Two 1.6 mm plates, which may be 10% thin or thick, lie in one plane with their edges 4 mm apart, and a screwed clip joins them. This piece is the clip's outer half, on the screw head's side. The inner half has a flat face 0.8 mm beyond the plates' middle plane, carries the pins that locate the plates 5 mm to each side of the screw, and holds an M3 thread from 1.4 to 5.4 mm beyond that plane. The screw is M3 x 8 with a pan head 5.6 mm wide, tightened to 0.15 N m by pupils, again and again. Clips may stand side by side every 16 mm. A blocked gripper arm bends the joint with 0.2 N m. 65,000 are needed a year.

At 65,000 a year a two-part mould pays. Polycarbonate is tough enough for repeated tightening. The leaf is 15.5 mm wide, so neighbours fit on a 16 mm pitch, 16.4 mm long and 2.5 mm thick.

A 6 mm counterbore sinks the head by 1 mm and leaves a 1.5 mm floor. The screw pulls with about 0.15 / (0.2 × 0.003) = 250 N, which puts 15 MPa under the head. From that seat the 8 mm screw fills the whole thread.

Two ribs, 3.4 mm wide, stand in the gap between the plate edges with 0.3 mm of play on each side. They back the floor from 1.8 mm beside the screw's axis out to the leaf's sides. At 1.35 mm high they are lower than a thin plate of 1.44, so the plates are always squeezed first.

If this half took the whole 0.2 N m, the section beside the ribs would see about 19 MPa. Outer edges are rounded to 0.9 mm.

The model, in OpenSCAD:

```openscad
// Straight head leaf.

$fn = 96;

PLATE_T = 1.6;
PLATE_EDGE = 3;  // from the outer holes to the edge
M3_CLEAR = 3.2;
REACH = 5;
SEAT = -2.3;
CLIP_W = 15.5;
LEAF_T = 2.5;
LEAF_LAP = 3.2;  // beyond the pegs
LEAF_CORNER = 2.5;
LEAF_ROUND = 0.9;
RIB_PLAY = 0.3;  // to the plate's edge
RIB_SHORT = 0.25;  // two plates, even 10% thin, are squeezed before the ribs land; with one plate, the ribs land and keep the leaves square
RIB_FROM = 1.8;  // from the screw, so that they back the floor under its head
HEAD_BORE = 6;  // the screw is tightened to 0.15 N m, which puts 15 MPa on the floor of this bore
HALF_T = PLATE_T / 2;
eps = 0.01;

end = REACH + LEAF_LAP;
gap = REACH - PLATE_EDGE - RIB_PLAY;
top = HALF_T - RIB_SHORT;

// A round corner of the leaf, with its lower edge rounded.
module leaf_corner() {
    rotate_extrude()
        hull() {
            square([LEAF_CORNER - LEAF_ROUND, LEAF_T]);
            translate([0, LEAF_ROUND])
                square([LEAF_CORNER, LEAF_T - LEAF_ROUND]);
            translate([LEAF_CORNER - LEAF_ROUND, LEAF_ROUND])
                circle(LEAF_ROUND);
        }
}

// A leaf with round corners and edges.
module leaf_body() {
    hull()
        for (x = [-1, 1], y = [-1, 1])
            translate([x * (CLIP_W / 2 - LEAF_CORNER), y * (end - LEAF_CORNER), -HALF_T - LEAF_T])
                leaf_corner();
}

module ribs() {
    for (x = [RIB_FROM, -CLIP_W / 2])
        translate([x, -gap, -HALF_T - eps])
            cube([CLIP_W / 2 - RIB_FROM, 2 * gap, top + HALF_T + eps]);
}

difference() {
    union() {
        leaf_body();
        ribs();
    }
    translate([0, 0, SEAT - 2 * LEAF_T])
        cylinder(d = HEAD_BORE, h = 2 * LEAF_T);
    translate([0, 0, SEAT - eps])
        cylinder(d = M3_CLEAR, h = 2 * LEAF_T);
}
```
